In a rotary encoder, three wiper arms sweep over flush contacts in a plastic base. This contact produces output A and brings it to the circuit board.

Heights are from the board face. Angles run anticlockwise from +x, seen from the shaft tip.

- Top face at 1.5 mm, swept between 3.2 and 4.0 mm radius.
- Conduct for 12° at each of five places, centred on 104.5°, 128.5°, 152.5°, 176.5° and 200.5°; insulate between them.
- End in a 1.0 mm hole at x = −2.5, y = −7.5 mm, through a 1.6 mm board, with at most 2.5 mm below it.
- Stay 0.25 mm from the common contact (3.1 to 4.2 mm radius, 212° to 328°; its lead is 1.4 mm wide along x = 0) and from a steel frame at x = −5.5 mm.
- The base's front face is at y = −6 mm. A dome's pocket takes the middle, to 2.85 mm radius.
- 5 V, 10 mA; 15,000 cycles of one turn each way.
- 3,000,000 a year.

The contact is a comb and a pin in one piece, blanked from 0.2 mm phosphor bronze and plated with 2 µm of silver. One strip avoids a joint between track and terminal, and resin moulded between the teeth makes the swept face flush.

Five teeth, each 12° wide, start at 3.1 mm radius. An arc from 4.5 to 5.1 mm joins them, 0.5 mm outside the wiper's path, so it never makes contact. It also stays 0.3 mm from the common sector and 0.4 mm from the frame. The last tooth ends 5.5° before that sector, which is 0.30 mm at the inner edge.

The pin is 0.8 mm wide and reaches 3.6 mm below the board face, 2.0 mm past the board. It starts from a 1.4 mm root and turns down with a 0.6 mm inside radius. A bead, 0.1 mm high, stiffens it round the bend. The short stub beside the root is where the strip's carrier is cropped.

CAD program (CadQuery, mm):

```python
"""Track A."""

from math import cos, radians, sin
import cadquery as cq

body_x = 11.0
body_y = 12.0
body_h = 6.4
pulses, arms = 15, 3
cycle, phase = 360 / pulses, 5  # clockwise, A closes so many degrees before B; a detent lies 3.5 degrees from either edge
strip_t, strip_r, track_z = 0.2, 0.6, 1.5
track_radii = (3.1, 4.2)
bus_radii = (4.5, 5.1)
bus_from = -60
teeth = [90 - (cycle + phase) / 2 - k * cycle for k in range(pulses // arms)]  # of comb B; A is its mirror
pin_pitch, code_row = 2.5, -7.5
pin_w, pin_l, root_w, root_z, root_taper = 0.8, 3.6, 1.4, 0.2, 0.2
bead_w, bead_h, bead_y, bead_end = 0.2, 0.1, 6.2, 0.8  # a bead stiffens each pin, round its bend and down to near its tip
stub_x, stub_l, gusset_l = 4.2, 0.25, 0.5  # where the lead frame's carrier is cropped off A and B
code_z = track_z - strip_t / 2


def strip():
    """A strip as wide as the body, bent down at the pin row."""
    top, bottom = code_z + strip_t / 2, code_z - strip_t / 2
    outside, inside = code_row - strip_t / 2, code_row + strip_t / 2
    return (
        cq.Workplane("YZ", origin=(-body_x / 2, 0, 0))
        .polyline([
            (body_y / 2, top), (outside, top), (outside, -pin_l),
            (inside, -pin_l), (inside, bottom), (body_y / 2, bottom),
        ])
        .close()
        .extrude(body_x)
        .edges(cq.selectors.NearestToPointSelector((0, outside, top)))
        .fillet(strip_r + strip_t)
        .edges(cq.selectors.NearestToPointSelector((0, inside, bottom)))
        .fillet(strip_r)
    )


def sector(radii, start, end):
    def polar(r, angle):
        return r * cos(radians(angle)), r * sin(radians(angle))

    inner, outer = radii
    middle = (start + end) / 2
    return (
        cq.Workplane("XY")
        .moveTo(*polar(inner, start))
        .lineTo(*polar(outer, start))
        .threePointArc(polar(outer, middle), polar(outer, end))
        .lineTo(*polar(inner, end))
        .threePointArc(polar(inner, middle), polar(inner, start))
        .close()
        .extrude(body_h, both=True)
    )


def pin_outline(x):
    """A pin below its bend, seen from the front."""
    taper_x = root_w / 2 - root_taper / sin(radians(35)) * cos(radians(35))
    return (
        cq.Workplane("XZ")
        .polyline([
            (-body_x / 2, root_z + body_h), (-body_x / 2, root_z),
            (x - root_w / 2, root_z), (x - taper_x, root_z - root_taper),
            (x + taper_x, root_z - root_taper), (x + root_w / 2, root_z),
            (body_x / 2, root_z), (body_x / 2, root_z + body_h),
        ])
        .close()
        .extrude(body_y, both=True)
        .union(
            cq.Workplane("XZ")
            .moveTo(x, root_z)
            .slot2D(2 * (pin_l + root_z), pin_w, 90)
            .extrude(body_y, both=True)
        )
    )


def root_plan(x, start, row):
    """The wide part of a pin, from inside the base to beyond its bend."""
    return (
        cq.Workplane("XY")
        .moveTo(x, (start + row) / 2)
        .rect(root_w, abs(row - start) + strip_t)
        .extrude(body_h, both=True)
    )


def comb_plan():
    root_x, face_y = pin_pitch + root_w / 2, -body_y / 2
    plan = (
        root_plan(pin_pitch, -track_radii[0], code_row)
        .cut(cq.Workplane("XY").circle(bus_radii[0]).extrude(body_h, both=True))
        .union(sector(bus_radii, bus_from, teeth[0] + cycle / 4))
    )
    for a in teeth:
        plan = plan.union(sector((track_radii[0], bus_radii[0]), a - cycle / 4, a + cycle / 4))
    gusset = (
        cq.Workplane("XY")
        .polyline([
            (root_x, face_y - gusset_l), (stub_x, face_y - stub_l),
            (stub_x, face_y + gusset_l), (root_x, face_y + gusset_l),
        ])
        .close()
        .extrude(body_h, both=True)
    )
    return plan.union(gusset)


def bead(x, height):
    """A bead's outside or inside, swept along a pin's middle plane; height is that of its foot above this plane."""
    bend_r = strip_r + strip_t / 2
    path = (
        cq.Workplane("YZ", origin=(x, 0, 0))
        .moveTo(-bead_y, code_z)
        .lineTo(code_row + bend_r, code_z)
        .tangentArcPoint((code_row, code_z - bend_r), relative=False)
        .lineTo(code_row, bead_end - pin_l)
    )
    return (
        cq.Workplane("XZ", origin=(x, -bead_y, code_z + height))
        .polyline([
            (-bead_w / 2 - bead_h, 0), (bead_w / 2 + bead_h, 0),
            (bead_w / 2, bead_h), (-bead_w / 2, bead_h),
        ])
        .close()
        .sweep(path)
    )


def make_track_b():
    return (
        strip()
        .intersect(comb_plan())
        .intersect(pin_outline(pin_pitch))
        .union(bead(pin_pitch, strip_t / 2))
        .cut(bead(pin_pitch, -strip_t / 2))
    )


result = make_track_b().mirror("YZ")
```
